The dry battery and electronics of an underwater vehicle need a housing wall for 150 m depth, or 1.51 MPa from outside. The contents fill a circle of 95.6 mm, and the end covers' flanges sit 166 mm apart. Each cover has a 96.4 mm spigot, 12 mm long, with two O-rings of 2 mm cord in grooves of 93.4 mm diameter. It is held by four M3 screws on a 54.5 mm radius, 12.5° above and 48° below the horizontal on both sides. A thruster bracket lies flat along each flank, 15.5 mm above the axis, on M3 screws 56.5 mm out and 24, 46, 122 and 144 mm from the front end. A knock can twist a bracket about its screw line with 5.7 N m. 1,500 a year.

Outside pressure, seal fits and side loads meet in one piece, so it is an extrusion of 6061-T6 with its fixings in the section. The tube is 100 mm outside. Two ledges 7.5 mm thick reach 60 mm out for the brackets, and two 7 mm ribs carry the lower cover screws.

It is extruded with a 94 mm bore and machined to 96 mm, since an extruded bore would not seal. The 2 mm wall sees 1.51 x 50 / 2 = 38 MPa and should buckle near 6.5 MPa.

Each end is bored to 96.5 mm for 13 mm, which squeezes the O-rings by (2 - 1.55) / 2 = 22%. An 18° lead-in lets them enter uncut.

The ledge's flat ends 2.5 mm outside the bracket screws, so the knock pulls up to 5,700 / 2.5 = 2.3 kN, mostly on the two nearest. They are tapped right through the ledge. Hard anodising guards the sealing faces.

The part in OpenSCAD (millimetres):

```openscad
// Hull tube.
//
// Its front end lies on z = 0, and z runs aft along its axis; y is up and x to starboard.
// HULL_FROM, HULL_TO and DECK_SCREWS count from the tip of the vehicle's nose.

$fn = 96;
HULL_FN = 360;
eps = 0.01;

SIDES = [1, -1];  // starboard, port
PITCH = 0.5;  // M3 coarse thread
DRILL_POINT = 118;
LEAD_IN = 0.5;
HULL_FROM = 94;
HULL_TO = 260;
HULL_D = 100;
HULL_BORE = 96;
SEAL_BORE = 96.5;
SEAL_DEPTH = 13;
EAR_R = 54.5;
EAR_ANGLES = [12.5, -48];
EAR_D = 8;
LEDGE_X = 60;
LEDGE_FROM = 8;
DECK_Z = 15.5;
HULL_THREAD = 7;
HULL_DRILL = 9;
DECK_SCREW_X = 56.5;
DECK_SCREWS = [118, 140, 216, 238];

function polar(r, angle) = [r * cos(angle), r * sin(angle)];

// Starboard spots, each followed by its twin to port.
function both(spots) = [for (p = spots, s = SIDES) [s * p[0], p[1]]];

// A tapped blind hole along +z from z = 0, with its drill's point.
module blind_thread(m, thread, drill, point = DRILL_POINT) {
    r = (m - PITCH) / 2;
    rotate_extrude()
        polygon([[0, -1], [m / 2, -1], [m / 2, thread], [r, thread], [r, drill],
                 [0, drill + r * tan(90 - point / 2)]]);
}

EARS = both([for (angle = EAR_ANGLES) polar(EAR_R, angle)]);

// The extrusion: two ribs, and two ledges for the side brackets.
module hull_section() {
    offset(r = -1) offset(delta = 1) {
        circle(d = HULL_D, $fn = HULL_FN);
        for (i = [2, 3])
            hull()
                for (k = [0.8, 1])
                    translate(k * EARS[i]) circle(d = EAR_D - 1);
        translate([0, (LEDGE_FROM + DECK_Z) / 2])
            offset(r = 1)
                square([2 * LEDGE_X - 2, DECK_Z - LEDGE_FROM - 2], center = true);
    }
}

HULL_LENGTH = HULL_TO - HULL_FROM;
SEAL_SEAT = [
    [SEAL_BORE / 2 + LEAD_IN, 0],
    [SEAL_BORE / 2, 1.5],
    [SEAL_BORE / 2, SEAL_DEPTH],
    [HULL_BORE / 2, SEAL_DEPTH + 1]
];

// The bore, with a seal seat at each end.
module bore() {
    mouth = SEAL_SEAT[0][0];
    rotate_extrude($fn = HULL_FN)
        polygon(concat(
            [[0, -eps], [mouth, -eps]],
            SEAL_SEAT,
            [for (i = [len(SEAL_SEAT) - 1 : -1 : 0]) [SEAL_SEAT[i][0], HULL_LENGTH - SEAL_SEAT[i][1]]],
            [[mouth, HULL_LENGTH + eps], [0, HULL_LENGTH + eps]]
        ));
}

module ear_threads() {
    for (p = EARS)
        translate(p) blind_thread(3, HULL_THREAD, HULL_DRILL);
}

difference() {
    linear_extrude(HULL_LENGTH) hull_section();
    bore();
    ear_threads();
    translate([0, 0, HULL_LENGTH]) rotate([0, 180, 0]) ear_threads();
    for (p = both([for (y = DECK_SCREWS) [DECK_SCREW_X, y]]))
        translate([p[0], LEDGE_FROM - eps, p[1] - HULL_FROM])
            rotate([-90, 0, 0])
                cylinder(d = 3, h = DECK_Z - LEDGE_FROM + 2 * eps);
}
```
